- Centres an outrunner's rotor in two ball bearings. The motor hangs under an arm; distances run down from its mounting face, mm.
- Bearing 7 × 17 × 5 from 4 to 9. Its inner ring must slide under a 15 N wave spring, 7.1 bore, 0.6 high at work, on its upper face.
- Bearing 8 × 19 × 6 from 15 to 21, inner ring pressed on.
- Aluminium rotor hub from 21 to 31, bore 7.965, pressed on.
- Propeller plate from 31 to 33, with a 10.2 hole.
- An M3 × 6 screw with a 0.8 washer closes the upper end.
- Up to 4,700 rpm. The 45 N lift and the drive torque go through the hub, not this part. At rest the rotor's weight hangs on it.
- Salt spray. 80,000 a year.

Bearing seats need hardness, and spray needs stainless, so I take 420 steel: turned from bar, hardened, then ground on its journals. Salt can still pit 420, so it is passivated after grinding and its upper journal greased, or rust would stop the ring from sliding.

The upper journal is 6.988 mm, which leaves the 7 mm ring 0.012 mm to slide under its spring. The lower one is 8.005 mm, a light press in the bearing and 0.04 mm of interference in the hub.

The step between them lies at 9.6, beyond the small bearing's end, so it never touches that ring. The upper end stands at 3.4, which is 0.6 mm above the ring. The washer bears on that end, and so sets the spring's working height without any adjustment. The M3 thread is 7 mm deep.

At the bottom a 10 mm head, 1.8 mm thick, sits under the hub. The rotor rests on it even if the press fit loosens. It stays 0.2 mm short of the propeller plate's far face.

A grinding wheel can't reach into a square corner between journal and head, and the radius left there would hold the hub off the head by up to its own size. So the journal has a relief groove against the head, 1 mm wide and 0.2 mm deep. The hub still grips the journal over the other 9 mm of its bore.

CAD program (CadQuery, mm):

```python
"""Motor shaft. z runs down from the motor's mounting face, so UP points down on the installed motor."""

import cadquery as cq

SHAFT_PRESS = 0.005
TAP_DRILL = {2: 1.6, 2.5: 2.05, 3: 2.5, 4: 3.3}
UPPER_BEARING = (7, 17, 5, 10.2)
LOWER_BEARING = (8, 19, 6, 11.5)
UPPER_Z = 4
BELL_Z = (17, 31)
HUB_T = 2


def tapped(plane, size, length):
    """A drilled hole with its point; a thread stands at its major diameter."""
    r, wide, depth = TAP_DRILL[size] / 2, size / 2, length + 1.5
    return (
        plane
        .polyline([(0, 0), (wide, 0), (wide, length), (r, length), (r, depth), (0, depth + 0.6 * r)])
        .close()
        .revolve(360, (0, 0), (0, 1))
    )


LAND_Z = UPPER_Z + UPPER_BEARING[2]
PRELOAD_GAP = 0.6
SHAFT_HEAD_D = 10
RELIEF_W, RELIEF_DEPTH = 1, 0.2  # groove against the head, where the grinding wheel runs out
SHAFT_Z = (UPPER_Z - PRELOAD_GAP, LAND_Z + 0.6, BELL_Z[1] + HUB_T - 0.2)  # end, step, end
JOURNALS = (UPPER_BEARING[0] - 0.012, LOWER_BEARING[0] + SHAFT_PRESS)  # the upper ring slides under its preload spring

(start, step, end), small, large = SHAFT_Z, JOURNALS[0] / 2, JOURNALS[1] / 2
SHAFT_HOLE = tapped(cq.Workplane("XZ", origin=(0, 0, start)), 3, 7)

shaft = (
    cq.Workplane("XZ")
    .polyline([
        (0, start), (small - 0.3, start), (small, start + 0.3), (small, step), (large, step + 0.5),
        (large, BELL_Z[1] - RELIEF_W), (large - RELIEF_DEPTH, BELL_Z[1] - RELIEF_W),
        (large - RELIEF_DEPTH, BELL_Z[1]), (SHAFT_HEAD_D / 2, BELL_Z[1]), (SHAFT_HEAD_D / 2, end), (0, end),
    ])
    .close()
    .revolve(360, (0, 0), (0, 1))
    .cut(SHAFT_HOLE)
)

result = shaft
```
